This insulating V-0 housing of a 250 V fuse holder (500,000 a year) sits in a 0.8 to 3.2 mm panel, in a 12.8 mm hole 12.0 across its flat at 90 degrees, clamped by a 1/2-24 nut over a 12.6 mm bore washer. From its front face, a 9.2 x 0.4 mm metal tube lies at 2.3 to 12, keyed at 90 and 270 degrees; its 3.3 mm tail at 180 runs outside from 20 to 28.7, under a soldered band (227 °C) whose tab stands 5.3 off the axis and needs 1.2 free beneath; the cap's guide ribs, 12.4 mm across, enter to 1.8, and its lugs sweep a 10.2 mm circle down to 6.7, but never near 90 degrees. A 6.35 mm fuse meets a sliding contact with a 6.4 mm head, stopped at 33, and a 3.2 mm shank, round which a 5.4 mm spring stands at 38.4; tabs bring 96 N, and the 11.8 mm nut must pass the side tab 1.35 off centre.

Soldering on the finished housing rules out PBT, which melts below the solder. I use PPS-GF40, V-0 by nature and good to about 280 °C. Two mould halves form the thread and its flat, 5.55 mm from the axis; one stepped core forms the bore, most of it drafted by half a degree.

The bore narrows from the mouth inwards: 12.7 for the guide ribs, 10.7 for the lugs, 9.12 to grip the tube, 6.6 for the fuse behind a funnel, then a pocket for the spring. The step at 33 stops the contact's head, and a 1.6 mm end wall carries the spring.

The lug bore has a flat under the thread's flat, since no lug passes there, and keeps about 0.9 mm of wall. Behind the neck the barrel is 9.2 mm, with a flat at 4.1 that leaves 1.2 under the tab. Its far side is eased to an 11.4 mm circle, 1.35 off centre, so that the nut gets by.

The part in FreeCAD (millimetres):

```python
"""Body."""

import FreeCAD as App
import Part
from FreeCAD import Vector
from math import atan2, cos, pi, radians, sin, sqrt, tan

FUSE_L = 31.8
PITCH, THREAD_D, THREAD_DEPTH, THREAD_LAND = 25.4 / 24, 12.6, 0.65, 0.15
THREAD_FLAT, THREAD_START, THREAD_END = 5.55, 5 * PITCH, 17.5
COLLAR_D, COLLAR_L = 17.5, 7
NECK_D, NECK_END = 11, 20
BARREL_D, BODY_L = 9.2, 40
GATE_D, GATE_Z, SEAM_W, SEAM_H = 1.2, 3.3, 0.2, 0.04
MOUTH_STEPS = [(12.7, 2.1), (11.8, 2.6), (11, 3.1)]  # diameter, depth
LUG_BORE_D, LUG_BORE_END = 10.7, 6.9
LUG_BORE_FLAT, ROOT_R = 4.8, 0.4  # the lug bore has a flat under the thread's, where no lug passes; both end in this radius
SPIGOT_D, SPIGOT_L = 12.7, 0.7
BORE_D, FUNNEL, POCKET_D, END_WALL, SLOT_PLAY = 6.6, 30, 5.6, 1.6, 0.1
BARREL_FLAT = 4.1  # leaves 1.2 under the side tab for an insulated receptacle
PASS_D, PASS_X = 11.4, 1.35  # the barrel's far side is eased to this circle, on which the nut passes the side tab
KEYWAY_W, KEYWAY_END = 3.7, 19  # for the bayonet tube's tail; it is roofed over 3.6 short of the shortest fuse's live ferrule
DRAFT, PRESS = 0.5, 0.08  # degrees; interference of the open-seamed tubes and band on their seats
STUD_D = 3.2
STUD_HEAD_T = 1
OVERTRAVEL = 2.2
BAND_W = 3.5
WINDOW_Z = 25.5
TONGUE_L = 2
TUBE_T = 0.4
TUBE_D = 9.2
TUBE_END = 12
EYE_BRIDGE = 1.2
KEYS_AT, KEY_ARC, KEY_L = (90, 270), 24, 1.5  # notches that key it in the body
SEAT_Z = 5.1
SLEEVE_L = 8.1
SLEEVE_T = 0.5
SLEEVE_Z = SEAT_Z + SLEEVE_T - SLEEVE_L
FUSE_Z = SLEEVE_Z + SLEEVE_T
CONTACT_Z = FUSE_Z + FUSE_L
SPRING_Z = CONTACT_Z + STUD_HEAD_T
WALL_Z = BODY_L - END_WALL
TAIL_END = WINDOW_Z + TONGUE_L + EYE_BRIDGE
TUBE_R = TUBE_D / 2 - TUBE_T

ORIGIN, AXIS = Vector(0, 0, 0), Vector(0, 0, 1)


def revolved(points, start=0, arc=360):
    """The outline through points (r, z), revolved about z from the angle start."""
    outline = Part.makePolygon([Vector(r, 0, z) for r, z in [*points, points[0]]])
    return Part.Face(outline).revolve(ORIGIN, AXIS, arc).rotated(ORIGIN, AXIS, start)


def thread_groove(tip_r, mouth_r, start, turns):
    """A 60 degree right-hand groove, turn by turn; its middle crosses +x at z = start."""
    half = THREAD_LAND / 2
    wide = half + abs(mouth_r - tip_r) * tan(radians(30))
    profile = Part.makePolygon([
        Vector(tip_r, 0, -half), Vector(mouth_r, 0, -wide), Vector(mouth_r, 0, wide),
        Vector(tip_r, 0, half), Vector(tip_r, 0, -half),
    ])
    helix = Part.Wire(Part.makeHelix(PITCH, PITCH, tip_r))
    turn = helix.makePipeShell([profile], True, True)
    return [turn.translated(Vector(0, 0, start + k * PITCH)) for k in range(turns)]


def sector(r0, r1, z0, z1, middle, arc):
    """A piece of a ring about z."""
    return revolved([(r0, z0), (r1, z0), (r1, z1), (r0, z1)], middle - arc / 2, arc)


def keyway_outline(z, inset):
    """The keyway's section at height z, drawn in by its draft."""
    r, half = TUBE_D / 2 + 0.25 - inset, KEYWAY_W / 2 - inset
    x = sqrt(r**2 - half**2)
    a, b = Vector(0, -half, z), Vector(-x, -half, z)
    c, d = Vector(-x, half, z), Vector(0, half, z)
    return Part.Wire([
        Part.LineSegment(a, b).toShape(),
        Part.Arc(b, Vector(-r, 0, z), c).toShape(),
        Part.LineSegment(c, d).toShape(),
        Part.LineSegment(d, a).toShape(),
    ])


def lug_bore_outline(z, inset):
    """The lug bore's section at height z, drawn in by its draft: a circle with a flat and rounded corners."""
    corner_r = 2
    y = LUG_BORE_FLAT - corner_r
    x = sqrt((LUG_BORE_D / 2 - corner_r) ** 2 - y**2)
    r, flat_y, round_r = LUG_BORE_D / 2 - inset, LUG_BORE_FLAT - inset, corner_r - inset
    angle = atan2(y, x)
    middle = (angle + pi / 2) / 2
    tx, ty = r * cos(angle), r * sin(angle)
    mx, my = x + round_r * cos(middle), y + round_r * sin(middle)
    return Part.Wire([
        Part.LineSegment(Vector(-x, flat_y, z), Vector(x, flat_y, z)).toShape(),
        Part.Arc(Vector(x, flat_y, z), Vector(mx, my, z), Vector(tx, ty, z)).toShape(),
        Part.Arc(Vector(tx, ty, z), Vector(0, -r, z), Vector(-tx, ty, z)).toShape(),
        Part.Arc(Vector(-tx, ty, z), Vector(-mx, my, z), Vector(-x, flat_y, z)).toShape(),
    ])


def body_bore():
    """The room inside the body: stepped mouth, lug bore, keyed tube seat, funnel, fuse bore, spring pocket, stud hole and keyway."""
    slope, seat_r, stop_z, hole_r = tan(radians(DRAFT)), (TUBE_D - PRESS) / 2, SPRING_Z + OVERTRAVEL, STUD_D / 2 + SLOT_PLAY
    throat_r = BORE_D / 2 + (stop_z - TUBE_END) * slope
    points, z0 = [(0, 0)], 0
    for d, z1 in [*MOUTH_STEPS, (TUBE_D + 0.3, LUG_BORE_END)]:
        points += [(d / 2, z0), (d / 2 - (z1 - z0) * slope, z1)]
        z0 = z1
    points += [(seat_r, z0 + 0.3), (seat_r, TUBE_END), (TUBE_R, TUBE_END), (throat_r, TUBE_END + (TUBE_R - throat_r) / tan(radians(FUNNEL))),
               (BORE_D / 2, stop_z), (POCKET_D / 2 + (WALL_Z - stop_z) * slope, stop_z), (POCKET_D / 2, WALL_Z),
               (hole_r, WALL_Z), (hole_r, BODY_L), (0, BODY_L)]
    lug_z = MOUTH_STEPS[-1][1]
    lug_bore = Part.makeLoft([lug_bore_outline(z, (z - lug_z) * slope) for z in (lug_z, LUG_BORE_END)], True, True)
    lug_bore = lug_bore.makeFillet(ROOT_R, [e for e in lug_bore.Edges if e.BoundBox.ZMin > LUG_BORE_END - 0.1])
    keyway = Part.makeLoft([keyway_outline(z, (z - LUG_BORE_END) * slope) for z in (LUG_BORE_END, NECK_END)], True)
    # the keyway's floor ramps up and leads the tail out over the barrel's wall
    floor = revolved([(0, KEYWAY_END - TUBE_R), (TUBE_R, KEYWAY_END), (TUBE_R, NECK_END), (0, NECK_END)])
    room = revolved(points, 180)
    bore = keyway.cut(floor).fuse(room).fuse(lug_bore)
    for angle in KEYS_AT:
        bore = bore.cut(sector(TUBE_R, TUBE_D, TUBE_END - KEY_L + SLOT_PLAY, TUBE_END, angle, KEY_ARC - 2))
    return bore


major, band_end, groove_end = THREAD_D / 2, NECK_END + BAND_W, TAIL_END + 0.3

# thread and neck
body = revolved([(0, COLLAR_L - 1), (major, COLLAR_L - 1), (major, THREAD_END - 0.8), (NECK_D / 2, THREAD_END),
                 (NECK_D / 2, NECK_END), (0, NECK_END)], 90)
for turn in thread_groove(major - THREAD_DEPTH, major + 0.05, THREAD_START, 12):
    body = body.cut(turn)
spigot = Part.makeCylinder(SPIGOT_D / 2, SPIGOT_L + 1, Vector(0, 0, COLLAR_L - 1))
body = body.fuse(spigot.rotated(ORIGIN, AXIS, 90))

# the flat runs into the collar with a radius
flat = Part.makeBox(2 * THREAD_D, THREAD_D, BODY_L, Vector(-THREAD_D, THREAD_FLAT, COLLAR_L))
flat = flat.makeFillet(ROOT_R, [e for e in flat.Edges if e.BoundBox.XLength > THREAD_D])
body = body.cut(flat)

collar = revolved([(0, 0), (COLLAR_D / 2, 0), (COLLAR_D / 2, COLLAR_L - 0.05), (SPIGOT_D / 2, COLLAR_L), (0, COLLAR_L)])
rims = [e for e in collar.Edges if isinstance(e.Curve, Part.Circle) and abs(e.Curve.Radius - COLLAR_D / 2) < 0.001]
collar = collar.makeFillet(0.2, rims)
body = body.fuse(collar)

# gate pip
body = body.fuse(Part.makeCylinder(GATE_D / 2, 0.25, Vector(0, COLLAR_D / 2 - 0.1, GATE_Z), Vector(0, 1, 0)))

barrel = Part.makeCylinder(BARREL_D / 2, BODY_L - NECK_END, Vector(0, 0, NECK_END)).rotated(ORIGIN, AXIS, 180)
barrel = barrel.makeFillet(0.4, [e for e in barrel.Edges if e.BoundBox.ZMin > BODY_L - 0.1])

# mould line
barrel = barrel.fuse(
    Part.makeBox(SEAM_W, 2 * SEAM_H, BODY_L - band_end - 0.5, Vector(-SEAM_W / 2, BARREL_D / 2 - SEAM_H, band_end))
)

passage = Part.makeCylinder(PASS_D / 2, BODY_L, Vector(-PASS_X, 0, band_end)).rotated(Vector(-PASS_X, 0, 0), AXIS, 180)
easing = Part.makeCylinder(NECK_D / 2, BODY_L, Vector(0, 0, band_end)).cut(passage)
barrel = barrel.cut(easing)
barrel = barrel.cut(Part.makeBox(1, BARREL_D, BODY_L, Vector(-BARREL_FLAT - 1, -BARREL_D / 2, groove_end)))

# the tail runs on outside, in a groove under the band
groove = Part.makeBox(BARREL_D, KEYWAY_W, groove_end - NECK_END, Vector(-BARREL_D, -KEYWAY_W / 2, NECK_END))
groove = groove.cut(Part.makeCylinder(TUBE_R, groove_end - NECK_END, Vector(0, 0, NECK_END)))
barrel = barrel.cut(groove)

body = body.fuse(barrel)
body = body.cut(body_bore())

result = body
Part.show(result)
```
